A small motor drives a servo's gear train through this part. It turns at 26,600 rpm and gives 10 mN m at stall, in both directions. A stall is cut back after 1.2 s, and the lasting load is a quarter of that torque.

Measure from the motor's mounting face. The pilot around the shaft is 4 mm across and 0.4 high. The shaft is 1.2 mm in diameter, plain but for a 0.3 mm taper at its tip, and ends at 2.2. The motor is fitted from below with this part already on it, through a hole 4.02 mm across. The wheel to be driven has 42 teeth, module 0.3, 20°, shift -0.45. Its axis is 7.65 mm away and its face runs from 1.4 to 2.2. Another gear passes overhead at 2.4.

The train is greased and dry. We build 20,000 servos a year, each with one.

The distance fixes the teeth: 2 x 7.65 / 0.3 = 51, less 42, leaves 9. So few teeth would be badly undercut, so they are shifted outward by 0.45, which also matches the wheel. The tips are then 3.51 mm across and pass the 4.02 mm hole.

Tooth force is only 10 / 1.35 = 7.4 N. On the wheel's 0.8 mm face, that presses the flanks to about 970 MPa at the pitch circle and 1,100 MPa lower on the pinion's tooth, where one pair still carries it all. Stall lasts only 1.2 s, and the lasting quarter of the torque halves the peak to about 560 MPa. Tempered 42CrMo4 bears some 750 MPa for good and 1,200 MPa briefly. It therefore serves without later hardening, and the bore keeps its size.

That matters because the press fit alone carries the torque. The bore is 1.18 H7 on the 1.2 mm shaft, at least 0.01 mm tight. With friction of 0.1 over 1.1 mm of full contact, 10 mN m needs just 40 MPa of pressure, and the fit gives several hundred. A lead-in on the motor side starts the shaft straight. At 1.7 mm long, the pinion ends flush with the shaft and clears the pilot by 0.1 mm.

The model, in build123d:

```python
"""Motor pinion. z = 0 is its end toward the motor, 0.5 mm beyond the motor's mounting face; +z points away from the motor."""

import math
from collections import namedtuple
from build123d import *

def polar(radius, angle, about=(0, 0)):
    return about[0] + radius * math.cos(math.radians(angle)), about[1] + radius * math.sin(math.radians(angle))


Gear = namedtuple("Gear", "module teeth shift addendum backlash")
PRESSURE_ANGLE = 20
MOTOR_PINION = Gear(0.3, 9, 0.45, 0.9, 0.02)


def tip_r(gear):
    return gear.module * (gear.teeth / 2 + gear.shift + gear.addendum)


def root_r(gear):
    return gear.module * (gear.teeth / 2 + gear.shift - 1.25)


EDGE = 0.1
LEAD_IN, LEAD_IN_ANGLE = 0.3, 30  # of pins and small bores
LEAD_IN_R = LEAD_IN * math.tan(math.radians(LEAD_IN_ANGLE))
PRESS = 0.02
MOTOR_SHAFT_D = 1.2
MOTOR_PINION_L = 1.7


def turned(profile):
    """A body of revolution about z from its (radius, height) corners."""
    with BuildPart() as body:
        with BuildSketch(Plane.XZ):
            with BuildLine():
                Polyline(profile, close=True)
            make_face()
        revolve(axis=Axis.Z)
    return body.part


def flank_point(gear, radius, side):
    """A point of the involute that bounds the first tooth gap; the first tooth points along +x."""
    pressure, pitch_r = math.radians(PRESSURE_ANGLE), gear.module * gear.teeth / 2
    thickness = gear.module * (math.pi / 2 + 2 * gear.shift * math.tan(pressure)) - gear.backlash
    roll = math.acos(min(pitch_r * math.cos(pressure) / radius, 1))
    half_tooth = thickness / (2 * pitch_r) + math.tan(pressure) - pressure - math.tan(roll) + roll
    middle = 180 / gear.teeth
    return polar(radius, middle + side * (middle - math.degrees(half_tooth)))


def tooth_gaps(gear):
    base_r = gear.module * gear.teeth / 2 * math.cos(math.radians(PRESSURE_ANGLE))
    start, end = max(base_r, root_r(gear)), tip_r(gear) + 0.03 * gear.module
    with BuildSketch() as gap:
        with BuildLine():
            for side in (-1, 1):
                ThreePointArc(*(flank_point(gear, start + (end - start) * t, side) for t in (0, 0.45, 1)))
                if start > root_r(gear):
                    Line(flank_point(gear, root_r(gear), side), flank_point(gear, start, side))
            for radius in (root_r(gear), end):
                ThreePointArc(flank_point(gear, radius, -1), polar(radius, 180 / gear.teeth), flank_point(gear, radius, 1))
        make_face()
    return Sketch([gap.face().rotate(Axis.Z, k * 360 / gear.teeth) for k in range(gear.teeth)])


MOTOR_PINION_BLANK = [(tip_r(MOTOR_PINION), 0), (tip_r(MOTOR_PINION), MOTOR_PINION_L - EDGE), (tip_r(MOTOR_PINION) - EDGE, MOTOR_PINION_L)]
MOTOR_PINION_BORE_D = MOTOR_SHAFT_D - PRESS


def small_bore(d, length, both_ends=False):
    """The corners of a bore, from its far end back to its lead-in at z = 0."""
    far = [(d / 2 + LEAD_IN_R, length), (d / 2, length - LEAD_IN)] if both_ends else [(d / 2, length)]
    return [*far, (d / 2, LEAD_IN), (d / 2 + LEAD_IN_R, 0)]


gear = MOTOR_PINION
blank = MOTOR_PINION_BLANK
bore_d = MOTOR_PINION_BORE_D
both_ends = False

length = blank[-1][1]
with BuildPart() as part:
    add(turned([*blank, *small_bore(bore_d, length, both_ends)]))
    extrude(tooth_gaps(gear), amount=length, dir=(0, 0, 1), mode=Mode.SUBTRACT)

result = part.part
```
